The fastest wheel in a servo's gear train takes its drive from a ten-tooth brass pinion on the motor, module 0.3 with a profile shift of +0.4, at 9 mm centres, and must reduce 5:1. It turns at about 2,800 rpm and reverses with every command, so its inertia matters. At stall the motor gives 18.1 mN m. The wheel passes the torque to a 12-tooth steel pinion of module 0.3 with a profile shift of +0.3, whose teeth are turned down to 3.9 mm over a length of 1 mm to receive it. There is 1.5 mm between the deck below and the next wheel above, and neither may be touched. The gears are greased and sealed in. Plan for 20,000 a year.

Low inertia asks for a light material, but the teeth limit how light. At stall the tooth force is 18.1 / 1.5 = 12 N. On a 1 mm face at module 0.3, with a form factor of about 2.5, that is some 100 MPa at the root. Acetal would yield; 7075-T6 has ample reserve and about a third of steel's weight.

The wheel has 50 teeth with a profile shift of -0.4, which keeps the centres at 9 mm. At 1 mm wide it leaves 0.5 mm of the axial room to share between its two neighbours.

It is turned from bar, hobbed, then broached with a toothed hole 0.04 mm tighter than the pinion's stub. The teeth carry the torque, and the press keeps the wheel in place. A 0.3 mm lead-in on one face starts the stub straight.

The part in build123d (millimetres):

```python
"""First wheel. The light half of the hybrid gear: aluminium, pressed onto the stub of its steel pinion."""

from math import acos, cos, pi, radians, sin, tan
from typing import NamedTuple
from build123d import *

LEAD_IN = 0.3
SERRATED_PRESS = 0.04


class Gear(NamedTuple):
    module: float
    teeth: int
    shift: float
    backlash: float = 0.02
    pressure: float = 20

    @property
    def tip_d(self):
        return self.module * (self.teeth + 2 + 2 * self.shift)

    @property
    def root_d(self):
        return self.module * (self.teeth - 2.5 + 2 * self.shift)


FIRST_WHEEL = Gear(0.3, 50, -0.4, 0.04)
FIRST_PINION = Gear(0.3, 12, 0.3, 0.01)
SPLINE = Gear(0.25, 23, 0.35, 0.1, 30)
FIRST_W = 1
FIRST_STUB_D = 3.9


def polar(r, angle):
    return r * cos(angle), r * sin(angle)


def turned(*profile):
    """A solid of revolution about Z, from its half section as (diameter, z)."""
    with BuildPart() as solid:
        with BuildSketch(Plane.XZ):
            Polygon(*[(d / 2, z) for d, z in profile], align=None)
        revolve(axis=Axis.Z)
    return solid.part


def mouth(d, z, way, size=LEAD_IN):
    """The lead-in of a hole that starts at z and runs up (1) or down (-1)."""
    return turned((0, z), (d + 2 * size, z), (d, z + way * size), (0, z + way * size))


def half_tooth(gear, r):
    """Half the angle that an involute tooth covers at radius r."""
    pressure = radians(gear.pressure)
    base = gear.module * gear.teeth / 2 * cos(pressure)
    roll = acos(base / max(r, base))
    at_pitch = (pi / 2 + 2 * gear.shift * tan(pressure) - gear.backlash / gear.module) / gear.teeth
    return at_pitch + tan(pressure) - pressure - tan(roll) + roll


def toothed(gear, tip_d=None, root_d=None):
    """The outline of a spur gear with a tooth on +X. The roots are round, or lie on root_d where that is given."""
    tip, root = (tip_d or gear.tip_d) / 2, (root_d or gear.root_d) / 2
    rounding = 0.05 if gear is SPLINE else 0.5 if gear.teeth > 30 else 0.25
    foot = root if root_d else root + rounding * gear.module
    radii = [foot + (tip - foot) * k / 4 for k in range(5)]
    pitch = 2 * pi / gear.teeth
    with BuildSketch() as outline:
        with BuildLine():
            for at in (k * pitch for k in range(gear.teeth)):
                rising, falling = ([polar(r, at + side * half_tooth(gear, r)) for r in radii] for side in (-1, 1))
                Spline(rising)
                ThreePointArc(rising[-1], polar(tip, at), falling[-1])
                Spline(falling[::-1])
                ThreePointArc(falling[0], polar(root, at + pitch / 2), polar(foot, at + pitch - half_tooth(gear, foot)))
        make_face()
    return outline.sketch


def socket_sizes(gear, tip_d, play):
    """Teeth, outside and pilot diameter of the broached hole that takes a gear's teeth; a negative play is a press fit."""
    return gear._replace(backlash=gear.backlash - play), tip_d + play, round((gear.root_d + 0.6 * gear.module) * 10) / 10


FIRST_SOCKET = socket_sizes(FIRST_PINION, FIRST_STUB_D, -SERRATED_PRESS)

with BuildPart() as wheel:
    extrude(toothed(FIRST_WHEEL), amount=FIRST_W, dir=(0, 0, 1))
    extrude(toothed(*FIRST_SOCKET), amount=FIRST_W, dir=(0, 0, 1), mode=Mode.SUBTRACT)
    add(mouth(FIRST_SOCKET[2], FIRST_W, -1), mode=Mode.SUBTRACT)

result = wheel.part
```
